A robot's shoulder is a hollow casting, open at the back. This lid closes it and also keeps a sliding end stop from leaving its room. Heights are from the lower edge of the shoulder's rear face, widths from its middle.

- Rear face: flat, 119 mm high and 111 mm wide.
- Threads: four M4, 8 mm deep, at heights 10 and 109 mm, 48.5 mm to each side.
- The stop's room opens in the face from height 6 to 34.3 mm, 44 mm to each side, and a slot 45 mm wide runs from it down to the lower edge. The greased slide must find a flat wall there.
- The shoulder's hollow opens from height 40 mm upward.
- Fitters remove the lid from behind with a hex key.
- Flux and adhesive drip on it.
- 300 a year.

The lid has to be a stiff wall below and only a cover above. It is sand cast in A356 over one core, then faced, so that it lies flat on the shoulder and against the slide.

It is 117 mm high, 1 mm short of the shoulder's face at top and bottom, and 14 mm deep. Up to about height 39 mm it is solid, which covers the stop's room with some 5 mm to spare. Above that a hollow leaves a 5 mm back wall and saves metal.

Each screw sits in a 9 mm wide notch milled in from the back and open to the side. The notch leaves 4 mm under the head, so an M4 × 10 screw has 6 mm of thread. Top and bottom slope away towards the back and the edges are rounded, so drips run off. But the lower side of each screw notch is a level ledge, about 8 mm deep at the two upper screws and 2.5 mm at the two lower ones, where adhesive can lie and set. Fill the hex sockets of all four screws with grease, so that the key still goes in. The casting is tumbled and painted.

The part in OpenSCAD (millimetres):

```openscad
/* Shoulder rear lid. X points backward and Y up. The shoulder, YOKE in the names, has its rear face at X = 166, that face's lower edge at Y = -140 and its middle at Z = 0. */

$fn = 96;

J2_HEIGHT = 336;
CORE_EDGE = 3;
RUN_GAP = 0.5;
SHOULDER_UNDER = 196;
SLIDE_H = 28;
SLIDE_LIP = 6;
HUB_HALF = 55;
YOKE_HALF = HUB_HALF + RUN_GAP;
YOKE_REAR = 166;
YOKE_FOOT = SHOULDER_UNDER - J2_HEIGHT;
LID_DEPTH = 14;
LID_TOP = -21;
LID_BEVEL = 15;
LID_SCREW_Y = [-130, -31];
LID_SCREW_Z = 48.5;
LID_SEAT = 4;
CLEAR = 4.5;  // M4, ISO 273 medium
eps = 0.01;

function unit(v) = v / norm(v);

function polar(r, angle, centre = [0, 0]) = centre + r * [cos(angle), sin(angle)];

// The arc that rounds the corner p = [x, y, r] of a convex, counterclockwise polygon.
function corner(before, p, after) =
    let (
        at = [p[0], p[1]],
        r = p[2],
        a = unit([before[0], before[1]] - at),
        b = unit([after[0], after[1]] - at),
        centre = at + (a + b) * r / abs(cross(a, b)),
        come = atan2(-a[1], -a[0]) - 90,
        sweep = 180 - acos(a * b),
        steps = ceil(sweep * $fn / 360)
    )
    r == 0 ? [at] : [for (i = [0:steps]) polar(r, come + sweep * i / steps, centre)];

// The outline of a polygon whose corners [x, y, r] are rounded.
function corners(points) =
    let (n = len(points))
    [for (i = [0:n - 1])
        each corner(points[(i + n - 1) % n], points[i], points[(i + 1) % n])];

// Places children, drawn in (y, z) with their height along X, at a level of X.
module on_x(level) {
    translate([level, 0, 0]) rotate([90, 0, 90]) children();
}

// The lid behind the shoulder: bevelled above and below, with rounded sides.
module rear_lid_body() {
    low = YOKE_FOOT + 1;
    high = LID_TOP - 1;
    back = YOKE_REAR + LID_DEPTH;
    profile = corners([
        [YOKE_REAR, low, 0],
        [YOKE_REAR + LID_SEAT, low + 1, 8],
        [back, low + LID_BEVEL, 12],
        [back, high - LID_BEVEL, 12],
        [YOKE_REAR + LID_SEAT, high - 1, 8],
        [YOKE_REAR, high, 0]
    ]);
    plan = corners([
        [YOKE_REAR - 5, -YOKE_HALF - 0.1, 0],
        [back + 0.2, 0.4 - YOKE_HALF, 4],
        [back + 0.2, YOKE_HALF - 0.4, 4],
        [YOKE_REAR - 5, YOKE_HALF + 0.1, 0]
    ]);
    intersection() {
        translate([0, 0, -YOKE_HALF - 1])
            linear_extrude(2 * (YOKE_HALF + 1)) polygon(profile);
        rotate([90, 0, 0]) linear_extrude(-YOKE_FOOT) polygon(plan);
    }
}

module rear_lid_cuts() {
    for (y = LID_SCREW_Y, z = [LID_SCREW_Z, -LID_SCREW_Z]) {
        // screw notch
        on_x(YOKE_REAR + LID_SEAT)
            linear_extrude(LID_DEPTH - LID_SEAT + eps)
                hull() {
                    translate([y, z]) circle(4.5);
                    translate([y, z * 1.3]) circle(4.5);
                }
        // screws
        on_x(YOKE_REAR - 0.5)
            translate([y, z, 0]) cylinder(d = CLEAR, h = LID_SEAT + 0.5 + eps);
    }
}

// Below it the lid is solid, and shuts the sliding stop in.
module rear_lid_room() {
    r = 12;
    draft = 5;
    height = LID_DEPTH - 5 + 8;
    y0 = YOKE_FOOT + SLIDE_LIP + SLIDE_H + 8;
    y1 = LID_TOP - 26;
    half = YOKE_HALF - 12;
    on_x(YOKE_REAR - 8)
        hull()
            for (y = [y0 + r, y1 - r], z = [r - half, half - r])
                translate([y, z, 0])
                    rotate_extrude()
                        polygon(corners([
                            [0, 0, 0],
                            [r + draft, 0, 0],
                            [r, height, CORE_EDGE],
                            [0, height, 0]
                        ]));
}

difference() {
    rear_lid_body();
    rear_lid_room();
    rear_lid_cuts();
}
```
